A robot's two uprights are joined by a level flat tube at the top, and this part is the white cover over it, behind and beside the screen head. Take the middle of the tube's top face as datum; the tube is 45 mm deep and 15 mm high, with 3.4 mm holes through it 88 mm to each side. White side covers end 126.8 mm out; they are 88 mm deep with 12 mm edges, and their top is 11 mm above the datum. Dark covers below meet the white at datum height. The head, 184 mm wide, fills the space more than 27 mm ahead of the datum. On each side of it the front dark cover leaves a gap 60 mm deep, which narrows from 28 mm at datum height to 3 mm and must not show the inside. Hands push and wipe here with up to 50 N. Make 3,000 a year.

The cap has to continue the side covers' section, so it has the same 12 mm edges and a top 11 mm above the tube. It ends at 126 mm each side, which leaves a 0.8 mm seam. PC-ABS, 3 mm thick, takes the hands that push there.

The front is cut out 92.5 mm to each side, 0.5 mm clear of the head. On either side of the cut a tapered gusset hangs down 60 mm and closes the gap beside the head. Moulding the gussets on the cap avoids two small loose fillers, and their taper lets them leave the mould along the same draw as the shell.

Alone, the gussets are too weak for the hands. They are 2.8 mm thick at the root and 1.4 mm at the tip. With nothing behind them, a 50 N push half way down would stress the root with 50 × 30 / (27 × 2.8² / 6) = 43 MPa, not far below the yield of PC-ABS, and bend the gusset in by about 6 mm, which shows the inside. So each gusset has two upright ribs on its back, 94 and 104 mm out and 18 mm deep. They run from the underside of the top down to the gusset's edge, and taper for the same draw: 1.8 mm thick at the top, 1.2 mm half way down the gusset. They end 0.4 mm short of the tube's front face at its top and 0.6 mm short at its lower edge, 23 mm below the underside of the cap's top, and there the tube stops them. Half way down, the gusset goes in by 0.6 × 38 / 23 = 1 mm, half its thickness, so the gap stays closed. The push bends the ribs below the tube with 50 × 15 / (2 × 1.2 × 18² / 6) = 6 MPa.

Two bosses 8 mm high stand on the tube over its holes. Screws come up through the tube from below, so the top has no visible fixing, and a hand's load above them goes straight into the metal. Nearer the edges the bosses alone are not enough: both stand on the tube's middle line, and 50 N on the rear edge, 44 mm behind it, would ask 50 × (44 − 3.1) / 3.1 / 2 = 330 N of each screw. The cap would rock on 6.2 mm feet and come down on the dark cover. So a rib 1.4 mm thick runs through each boss, 40 mm long from front to rear, and stands on the tube as well; the screws hold 50 × 24 / 20 / 2 = 30 N each.

The model, in build123d:

```python
"""Arch cap. The white top of the arch, with a gusset down each side of the head.

The brief's datum, the middle of the tube's top face, lies at x = 0, y = 0, z = 1118; y runs to the rear and z up.
"""

import math
from functools import cache
from build123d import *

WALL = 2.5
THICK_WALL = 3
DRAFT = 1
SLIGHT_DRAFT = 0.6
BOSS_D, BOSS_H, PILOT_D = 6.2, 10, 2.3  # for 2.9 thread-forming screws
OUTER_X, INNER_X, UPRIGHT_D = 236, 204, 88
EDGE_R = 12
WHITE_DEPTH = 11
KNEE_Z, ARCH_TOP, SHOULDER, KNEE_R = 1069, 1129, 30, 45
CAP_X = 126
GUSSET_Z = 1058
GUSSET_RIBS = [(94, GUSSET_Z), (104, 1082)]  # place and lower end, each side
GUSSET_RIB_T, GUSSET_RIB_DRAFT = 1.8, 0.4
NEST_Y = -27
CAP_SCREW_X = 88
RIB_T, RIB_L = 1.4, 40  # through the bosses
HEAD_W = 184
CORE_W = 20
FOOT_X = INNER_X + WALL + 1
CORE_X = FOOT_X + CORE_W / 2
YOKE_W = 15
YOKE_D = 45
YOKE_Z = ARCH_TOP - (OUTER_X - CORE_X)
YOKE_TOP = YOKE_Z + YOKE_W / 2
UP = (0, 0, 1)
DOWN = (0, 0, -1)
SIDES = (1, -1)


def tan(degrees):
    return math.tan(math.radians(degrees))


def sin(degrees):
    return math.sin(math.radians(degrees))


def at(point, way=UP):
    """A place whose z points along way."""
    return Plane(point, x_dir=(0, 1, 0) if abs(Vector(way).X) > 0.9 else (1, 0, 0), z_dir=way).location


def rounded(points):
    """A polygon face; a third number rounds that corner."""
    ends, edges = [], []
    for before, p, after in zip([points[-1], *points], points, [*points[1:], points[0]]):
        here, r = Vector(p[:2]), p[2] if len(p) > 2 else 0
        a, b = (Vector(before[:2]) - here).normalized(), (Vector(after[:2]) - here).normalized()
        half = a.get_angle(b) / 2
        ends.append((here + a * (r / tan(half)), here + (a + b).normalized() * (r / sin(half) - r), here + b * (r / tan(half))) if r else (here,))
    for corner, following in zip(ends, [*ends[1:], ends[0]]):
        if len(corner) > 1:
            edges.append(Edge.make_three_point_arc(*corner))
        if (following[0] - corner[-1]).length > 1e-6:
            edges.append(Edge.make_line(corner[-1], following[0]))
    face = Face(Wire(edges))
    return face if face.normal_at().Z > 0 else -face


def shifted(points, d):
    """An anticlockwise polygon moved inward by d, its roundings concentric."""
    out = []
    for before, p, after in zip([points[-1], *points], points, [*points[1:], points[0]]):
        a, b = (Vector(p[:2]) - Vector(before[:2])).normalized(), (Vector(after[:2]) - Vector(p[:2])).normalized()
        q = Vector(p[:2]) + Vector(-a.Y - b.Y, a.X + b.X) * (d / (1 + a.dot(b)))
        out.append((q.X, q.Y, p[2] - d * math.copysign(1, a.cross(b).Z) if len(p) > 2 and p[2] else 0))
    return out


def symmetric(half):
    return [*half, *[(-p[0], *p[1:]) for p in half[::-1]]]


def prism(face, start, end, plane=Plane.XY, draft=0, edge=0):
    """A sketch extruded from start to end along the plane's normal, narrowing by draft, its far edge rounded."""
    with BuildPart() as solid:
        section = plane.offset(start) * face
        extrude(section if end > start else -section, amount=abs(end - start), taper=draft)
        if edge:
            fillet(solid.faces().sort_by(Axis((0, 0, 0), plane.z_dir * (end - start)))[-1].edges(), edge)
    return solid.part


def block(x0, x1, y0, y1, z0, z1):
    return Solid.make_box(x1 - x0, y1 - y0, z1 - z0, Plane((x0, y0, z0)))


def turned(profile):
    """A half section (radius, z) revolved about z."""
    return Solid.revolve(Plane.XZ * rounded(profile), 360, Axis.Z)


def boss(height=BOSS_H):
    """A screw boss with its top at z = 0, rooted in the wall below."""
    return turned([(0, 0), (0, -height - 1), (BOSS_D / 2 + (height + 1) * tan(DRAFT), -height - 1), (BOSS_D / 2, 0)])


def pilot(depth=BOSS_H + 0.5):
    """The cored hole of a boss, with its lead-in."""
    return turned([(0, 0), (0, -depth), (PILOT_D / 2 - depth * tan(SLIGHT_DRAFT), -depth), (PILOT_D / 2, -0.5), (PILOT_D / 2 + 0.4, 0)])


SHOULDER_X = OUTER_X - (ARCH_TOP - KNEE_Z) / tan(SHOULDER)


def arch_outline(inset=0):
    return rounded(shifted(symmetric([(OUTER_X, 0, 20), (OUTER_X, KNEE_Z, KNEE_R), (SHOULDER_X, ARCH_TOP, KNEE_R)]), inset))


@cache
def arch_body(wall=0):
    with BuildPart() as body:
        extrude(Plane.XZ * arch_outline(wall), amount=UPRIGHT_D / 2 - wall, both=True)
        ends = body.faces().sort_by(Axis.Y)
        fillet(ends[0].edges() + ends[-1].edges(), EDGE_R - wall)
    return body.part


def inside_white(gap=0):
    """All that lies inside the seam between the white and the dark covers."""
    return prism(arch_outline(WHITE_DEPTH + gap), -300, 300, Plane.XZ)


NEST_X = HEAD_W / 2 + 0.5


def gusset_outline(side):
    return rounded([(side * NEST_X, ARCH_TOP - WHITE_DEPTH), (side * (NEST_X + 1), GUSSET_Z), (side * (NEST_X + 2.5), GUSSET_Z), (side * (CAP_X - 6.5), ARCH_TOP - WHITE_DEPTH)])


def gusset_rib_outline(x, low):
    """A rib behind a gusset, seen from the front; it thins toward its lower end."""
    root = GUSSET_RIB_T / 2
    tip = root - (ARCH_TOP - low) * tan(GUSSET_RIB_DRAFT)
    return rounded([(x - root, ARCH_TOP), (x + root, ARCH_TOP), (x + tip, low), (x - tip, low)])


with BuildPart() as cap:
    add(arch_body())
    add(arch_body(THICK_WALL), mode=Mode.SUBTRACT)
    add(inside_white(), mode=Mode.SUBTRACT)
    add(block(-CAP_X, CAP_X, -100, 100, KNEE_Z, ARCH_TOP + 1), mode=Mode.INTERSECT)
    add(block(-NEST_X, NEST_X, -100, NEST_Y, KNEE_Z, ARCH_TOP + 1), mode=Mode.SUBTRACT)
    front, top = -UPRIGHT_D / 2 + 0.1, ARCH_TOP - WHITE_DEPTH
    blade = prism(rounded([(front, top), (front + 0.7, GUSSET_Z), (front + 2.1, GUSSET_Z), (front + 2.8, top)]), -CAP_X, CAP_X, Plane.YZ)
    # The gussets' ribs are rooted in the middle of the walls; the tube's front face stops their rear edges
    root, crown = front + 1.4, ARCH_TOP - THICK_WALL / 2
    stop, fall = -YOKE_D / 2 - 0.3, (ARCH_TOP - GUSSET_Z) * tan(SLIGHT_DRAFT)
    web = prism(rounded([(root, GUSSET_Z - 1), (stop - fall, GUSSET_Z - 1), (stop, crown), (root, crown, EDGE_R - THICK_WALL / 2)]), -CAP_X, CAP_X, Plane.YZ)
    for side in SIDES:
        add(blade & prism(gusset_outline(side), 0, UPRIGHT_D, Plane.XZ))
        for x, low in GUSSET_RIBS:
            add(web & prism(gusset_rib_outline(side * x, low), 0, UPRIGHT_D, Plane.XZ))
    with Locations(*[at((s * CAP_SCREW_X, 0, YOKE_TOP), DOWN) for s in SIDES]):
        add(boss(ARCH_TOP - THICK_WALL - YOKE_TOP))
        # a rib from front to rear that stands on the tube, so that the cap doesn't rock
        add(prism(rounded(symmetric([(RIB_T / 2, -RIB_L / 2), (RIB_T / 2, RIB_L / 2)])), YOKE_TOP - ARCH_TOP + THICK_WALL - 1, 0, draft=DRAFT))
        add(pilot(ARCH_TOP - THICK_WALL - YOKE_TOP), mode=Mode.SUBTRACT)

result = cap.part
```
